A 240 kg tracked slope mower needs a rear cross member to tie its two sides together. It is welded between two upright motor plates whose inner faces are 968 mm apart. A 700 mm wide battery box is welded to the middle of its rear face, and two 30 mm square arms meet that face 370 mm to each side of the centre. A knee plate supports each end from below. From the rear face forward there are 34.5 mm before the gearbox casings begin. Crossing a 40 degree bank puts 200 N m of bending into the member in the vertical plane. Two 10.5 kg batteries hang with their centre 85 mm behind its rear face. It works outdoors in mud and wet grass; 300 are needed a year.

The member has to resist bending in the vertical plane and twist from the batteries, within 34.5 mm of depth. A closed tube does both, so I take stock rectangular tube in S235, 30 mm deep, 50 mm high and with 2 mm walls. That leaves 4.5 mm to the gearbox casings.

It is sawn square to 968 mm and needs no other shaping, because box, arms and knees all weld to its flat faces.

Welding closes both ends, so a 4 mm hole in the middle of the underside lets hot air out and water drain. That is also the weakest section: 200 N m over about 3.6 cm³ gives 55 MPa, against a yield of 235. The batteries add 206 N x 0.1 m = 21 N m of twist about the tube's axis, which is small for a closed section. Powder coating follows once the chassis is welded.

The part in FreeCAD (millimetres):

```python
"""Rear tube."""

import FreeCAD as App
import Part
from FreeCAD import Vector

THICK = 6
TUBE, TUBE_WALL, TUBE_CORNER = 30, 2, 1.5  # depth and wall; the corner radius is so many walls
SIDE_Y = 490
CROSS_H = 50


def rounded_bar(length, width, height, radius):
    """Bar along x from 0, with its four long edges rounded."""
    bar = Part.makeBox(length, width, height, Vector(0, -width / 2, -height / 2))
    return bar.makeFillet(radius, [e for e in bar.Edges if e.BoundBox.XLength > length / 2])


def tube(length, height=TUBE, width=TUBE, wall=TUBE_WALL):
    """Square or oblong tube along x from 0."""
    outer = rounded_bar(length, width, height, TUBE_CORNER * wall)
    inner = rounded_bar(length, width - 2 * wall, height - 2 * wall, (TUBE_CORNER - 1) * wall)
    return outer.cut(inner)


REAR_TUBE_L = 2 * (SIDE_Y - THICK)
VENT = 4


def vented_tube(length, height=TUBE):
    """Welding closes both its ends, so it has a vent underneath"""
    vent = Part.makeCylinder(VENT / 2, height, Vector(length / 2, 0, 0), Vector(0, 0, -1))
    return tube(length, height).cut(vent)


result = vented_tube(REAR_TUBE_L, CROSS_H)
Part.show(result)
```
